In a MIG torch this piece links the hose to the rigid conductor: 250 A, shielding gas and the wire's liner all pass it. z = 0 is the hose fitting's front face; the torch lies at positive z.
- Hose fitting: M16 × 1.5 inner thread, floor at z = −20. Gas comes from four Ø2 holes in that floor, on Ø9.6.
- Conductor: copper tube, M10 × 1 outside, Ø7 bore. Its last 2.5 mm are plain, Ø8.9, and end at z = 10.5.
- A Ø4 liner runs through on the axis.
- An insulator starts at z = 24.3 and must not be squeezed.
- All of it sits in the Ø28.4 bore of a barrel, which unscrews and slides back over the hose.
- Fitters undo it with spanners when a hose is changed.
- 1,000 a year.

Current settles the material: copper, turned from bar. The thinnest section is the Ø13.6 relief behind the hose thread, round a 7 mm bore. Its 107 mm² carry 2.3 A/mm².

The joints matter more than the section. A Ø22 collar seats on the hose fitting's face, and the conductor's end bears on a floor inside the M10 socket, so both threads tighten metal to metal. That floor's contact ring, Ø8.9 to Ø7, is 24 mm². The nose stops at z = 24, 0.3 mm short of the insulator, so nothing soft sits in the current's joints and lets them slacken with heat.

The back end stays 1 mm off the hose fitting's floor. There a chamfer opens the bore to Ø11 and gathers the gas from the four holes; it then flows on round the liner.

Two flats, 19 mm across the collar, take a spanner.

CAD program (OpenSCAD, mm):

```openscad
// Hose nipple. The hose fitting's front face, z = 0 in the brief, lies at z = 111 here.

$fn = 96;

LEAD = 0.5;  // lead-in chamfer
PITCH = 1;
CONDUCTOR_D = 10;
GAS_BORE = 7;
NIPPLE_D = 22;
NIPPLE_KEY = 19;
NIPPLE_THREAD = 16;
NIPPLE_NOSE_D = 18;
CONTACT = 2.5;
NIPPLE_BACK = 92;
NIPPLE_Z = 111;
NIPPLE_NOSE_Z = 120;
CONDUCTOR_Z = 124;
NIPPLE_END = 135;

// The thread that takes an end of the conductor, from its mouth to the floor that this end bears on.
// Corners as [radius, z].
function conductor_socket(mouth, end) =
    let (core = CONDUCTOR_D - PITCH, on = sign(end - mouth)) [
        [CONDUCTOR_D / 2, mouth],
        [CONDUCTOR_D / 2, end + 0.5 * on],
        [core / 2, end + 0.5 * on],
        [core / 2, end + CONTACT * on],
        [GAS_BORE / 2, end + CONTACT * on]
    ];

// The wide chamfer at its back gathers the gas from the holes in the hose fitting's floor.
module hose_nipple_profile() {
    gather = 2;
    bevel = 1;
    relief = NIPPLE_THREAD - 2.4;
    polygon(concat([
        [GAS_BORE / 2, NIPPLE_BACK + gather],
        [GAS_BORE / 2 + gather, NIPPLE_BACK],
        [NIPPLE_THREAD / 2 - bevel, NIPPLE_BACK],
        [NIPPLE_THREAD / 2, NIPPLE_BACK + bevel],
        [NIPPLE_THREAD / 2, NIPPLE_Z - 3],
        [relief / 2, NIPPLE_Z - 3],
        [relief / 2, NIPPLE_Z],
        [NIPPLE_D / 2, NIPPLE_Z],
        [NIPPLE_D / 2, NIPPLE_NOSE_Z - LEAD],
        [NIPPLE_D / 2 - LEAD, NIPPLE_NOSE_Z],
        [NIPPLE_NOSE_D / 2, NIPPLE_NOSE_Z],
        [NIPPLE_NOSE_D / 2, NIPPLE_END]
    ], conductor_socket(NIPPLE_END, CONDUCTOR_Z)));
}

intersection() {
    rotate_extrude() hose_nipple_profile();
    cube([2 * NIPPLE_D, NIPPLE_KEY, 3 * NIPPLE_END], center = true);  // spanner flats
}
```
